Needed 20,000 times a year, this is the upper case of a 2.6 kg indoor transformer, which is potted into it upside down; it may reach 117 °C. Heights run from the mounting board, x across and y towards the cord: it stands 2.2 mm up inside a rim of 81.6 × 143.6 mm, 7.3 mm high, on pads 4.7 mm up for 2.9 × 9.5 mm screws (tips 12.2 mm up) on 62 × 101 mm, and passes 4 mm wall screws on 62 × 119 mm. It holds a core of 70 × 84 × 52 mm and its coil, 42 × 56 × 79 mm (49 mm across at the lead shelves below the core), both centred 43.6 mm up; a 24 × 18 mm terminal block, 6 to 30.5 mm up, with M4 pan-head screws at x = ±6.5, y = −63 (1.2 N m) and wires 12.5 mm up; a fuse holder with a 3.2 mm hole at (8.5, 50), 10.3 to 12.3 mm up; the cord's 8 × 7.4 mm neck, 7.3 mm up, pulled with 60 N; and a 37.5 × 29.5 mm label on top.

Heat and mains call for flame-retardant polycarbonate, moulded with 2.2 mm walls that follow the contents in steps: ledges at 14.5 mm, a terminal hood at 33, the box at 72.5 and a hump at 87.5 for the coil.

- The inside opens downwards. Wire windows and cord notch run out to the edge, so the tool needs no slides.
- Ramped ribs centre the core lengthwise as it is lowered in, and four 0.7 mm seats let resin flow over it. The box's wall continues across the hood as a dam.
- Six more ribs hold the terminal block against the driver's torque and the push of the wires.
- Tubes under the ledges carry the wall screws' force to the base. The case screws' pilot holes are blind and leave 1.7 mm of ledge above them.
- Driver holes are 6.5 mm, too small for an M4 pan head to escape.
- A peg locates the fuse holder, and a 0.5 mm recess shelters the label.

CAD program (build123d, mm):

```python
"""Cover."""

from functools import cache
from math import radians, tan
from build123d import *

BASE_W = 86
BASE_L = 148
RIM_H = 7.3
FLOOR, RIM_T = 2.2, 2.2
PLAY, WIDE_PLAY = 0.1, 0.3  # clearance a side, on small and on large moulded sizes
RIB, DRAFT, FINE_DRAFT = 1.4, 1, 0.6
MOUNT_D, MOUNT_PITCH = 4.5, (62, 119)  # ISO 273 clearance holes for four 4 mm wall screws
BOSS_D = 7.5  # tubes that carry their clamping force down to the base
CASE_PITCH, PILOT_D, PILOT_BOSS_D, PILOT_Z = (MOUNT_PITCH[0], 101), 2.4, 6.5, 12.8  # four 2.9 x 9.5 mm screws hold the base on
PAD_Z = 4.7
WALL, EDGE_R = 2.2, 0.7
COVER_W, COVER_L = BASE_W - 2 * (RIM_T + WIDE_PLAY), BASE_L - 2 * (RIM_T + WIDE_PLAY)
LEDGE_Z, SIDE_DRAFT = 14.5, 2.4
ROOF_Z = LEDGE_Z - WALL
BOX_L, BOX_Z, BOX_DRAFT = 96, 72.5, 1.5
HUMP_W, HUMP_L, HUMP_Z, HUMP_DRAFT = 50, 64, 87.5, 3
HOOD_W, HOOD_Z = 45.5, 33
STEP_W, STEP_Y, STEP_Z = 51, -52, 26.5  # buttresses between hood and box
WINDOW_W, WINDOW_Z, DRIVER_D = 8.3, 17.8, 6.5
DAM_Y = -47  # the box's wall goes on across the hood, and keeps the resin out of it
GUIDE_T, GUIDE_X, CORE_GUIDE = 1.5, 28, (3.2, 25, 2.4, 12)  # reach, height and ramp of the ribs that centre the core
SIDE_GUIDE, BACK_GUIDE, SIDE_GUIDE_Y = (9.5, 22, 2, 4), (4.4, 17.5, 2, 3), (-65, -54)  # and of those round the terminal block
SEAT_L, SEAT_H = 12, 0.7  # ribs that the core sits on, so that resin flows over it
LABEL = (37.5, 29.5)
LABEL_R = 3
LABEL_SINK = 0.5
LABEL_MARGIN = 0.3
CORE = 84
HOLDER, HOLDER_HOLE, HOLDER_X, HOLDER_Y = (24, 9, 2), 3.2, 8.5, 50
POLE_PITCH = 13
SCREW_Y = -63
TUNNEL_W = 8
TUNNEL_L = 16
TUNNEL_FRONT = 4
BLOCK_WALL = 1.5
BLOCK_W, BLOCK_BACK = POLE_PITCH + TUNNEL_W + 2 * BLOCK_WALL, TUNNEL_L - TUNNEL_FRONT
NECK_W = 8
NECK_H = 7.4
UP, DOWN = (Align.CENTER, Align.CENTER, Align.MIN), (Align.CENTER, Align.CENTER, Align.MAX)
POLES = [(side * POLE_PITCH / 2, 0) for side in (-1, 1)]
AT_HOLDER = Pos(HOLDER_X, HOLDER_Y, ROOF_Z - HOLDER[2]) * Rot(180, 0, 0)


def slope(degrees):
    return tan(radians(degrees))


def frustum(width, length, z0, z1, draft, y=0, radius=0):
    """A drafted block, with the given sizes at z0."""
    with BuildPart() as block:
        with BuildSketch(Plane.XY.offset(z0)), Locations((0, y)):
            RectangleRounded(width, length, radius) if radius else Rectangle(width, length)
        extrude(amount=z1 - z0, taper=draft)
    return block.part


def guide(reach, height, ramp_depth, ramp_height):
    """A rib that hangs from z = 0 and faces -y; its lower end is a ramp."""
    with BuildPart() as rib:
        add(frustum(GUIDE_T, reach, 0, -height, FINE_DRAFT, reach / 2))
        with BuildSketch(Plane.YZ):
            Polygon((0, -height), (ramp_depth, -height), (0, ramp_height - height), align=None)
        extrude(amount=GUIDE_T, both=True, mode=Mode.SUBTRACT)
    return rib.part


@cache
def cover_form(inset=0):
    """The cover's outside; with an inset, the room in it."""
    front, step, back = -COVER_L / 2 + inset, STEP_Y + inset, DAM_Y if inset else 0
    margin = LABEL_MARGIN + inset
    with BuildPart() as form:
        add(frustum(BASE_W, COVER_L - 2 * inset, FLOOR, LEDGE_Z - inset, DRAFT))
        add(frustum(BASE_W, BOX_L - 2 * inset, FLOOR, BOX_Z - inset, BOX_DRAFT))
        with BuildSketch(Plane.XZ.offset(-BASE_L / 2)), Locations((0, FLOOR)):
            Trapezoid(COVER_W - 2 * inset, BOX_Z, 90 - SIDE_DRAFT, align=(Align.CENTER, Align.MIN))
        extrude(amount=BASE_L, mode=Mode.INTERSECT)
        add(frustum(HUMP_W - 2 * inset, HUMP_L - 2 * inset, BOX_Z - WALL, HUMP_Z - inset, HUMP_DRAFT))
        add(frustum(HOOD_W - 2 * inset, back - front, FLOOR, HOOD_Z - inset, DRAFT, (back + front) / 2))
        add(frustum(STEP_W - 2 * inset, back - step, FLOOR, STEP_Z - inset, DRAFT, (back + step) / 2))
        fillet(form.edges().filter_by(lambda e: e.center().Z > FLOOR + 1 and not e.is_interior), EDGE_R)
        add(frustum(*(v + 2 * margin for v in LABEL), HUMP_Z - inset - LABEL_SINK, HUMP_Z, -DRAFT, radius=LABEL_R + margin), mode=Mode.SUBTRACT)
    return form.part


@cache
def make_cover():
    with BuildPart() as cover:
        add(cover_form())
        add(cover_form(WALL), mode=Mode.SUBTRACT)
        with Locations((0, 0, FLOOR)), GridLocations(*MOUNT_PITCH, 2, 2):
            Cone(BOSS_D / 2, BOSS_D / 2 + (ROOF_Z - FLOOR) * slope(DRAFT), ROOF_Z - FLOOR, align=UP)
            Cone(MOUNT_D / 2 + LEDGE_Z * slope(FINE_DRAFT), MOUNT_D / 2, LEDGE_Z - FLOOR, align=UP, mode=Mode.SUBTRACT)
        with Locations((0, 0, PAD_Z)), GridLocations(*CASE_PITCH, 2, 2):
            Cone(PILOT_BOSS_D / 2, PILOT_BOSS_D / 2 + (ROOF_Z - PAD_Z) * slope(DRAFT), ROOF_Z - PAD_Z, align=UP)
            Cylinder(PILOT_D / 2, PILOT_Z - PAD_Z, align=UP, mode=Mode.SUBTRACT)
        with PolarLocations(0, 2), Locations((0, CORE / 2 + WIDE_PLAY, BOX_Z - WALL)), GridLocations(2 * GUIDE_X, 0, 2, 1):
            add(guide(*CORE_GUIDE))
        with Locations((0, 0, BOX_Z - WALL)), GridLocations(2 * GUIDE_X, CORE + GUIDE_T - SEAT_L, 2, 2):
            Box(RIB, SEAT_L, 2 * SEAT_H)
        # the side guides take the driver's torque off the terminal block, and the back ones the push of the wires
        with Locations(*[Pos(side * BLOCK_W / 2, y, HOOD_Z - WALL) * Rot(0, 0, -90 * side) for side in (-1, 1) for y in SIDE_GUIDE_Y]):
            add(guide(*SIDE_GUIDE))
        with Locations((0, SCREW_Y + BLOCK_BACK, HOOD_Z - WALL)), Locations(*POLES):
            add(guide(*BACK_GUIDE))
        with Locations(AT_HOLDER):  # peg in the fuse holder's fixing hole
            Cylinder(HOLDER_HOLE / 2 - PLAY, HOLDER[2], align=DOWN)
        with Locations((0, SCREW_Y, HOOD_Z)), Locations(*POLES):
            Cylinder(DRIVER_D / 2, 3 * WALL, mode=Mode.SUBTRACT)
        with Locations(*POLES):
            add(frustum(WINDOW_W, 4 * WALL, FLOOR, WINDOW_Z, DRAFT, -COVER_L / 2), mode=Mode.SUBTRACT)
        add(frustum(NECK_W + 4 * PLAY, 4 * WALL, FLOOR, RIM_H + NECK_H / 2, DRAFT, COVER_L / 2), mode=Mode.SUBTRACT)
    return cover.part


result = make_cover()
```
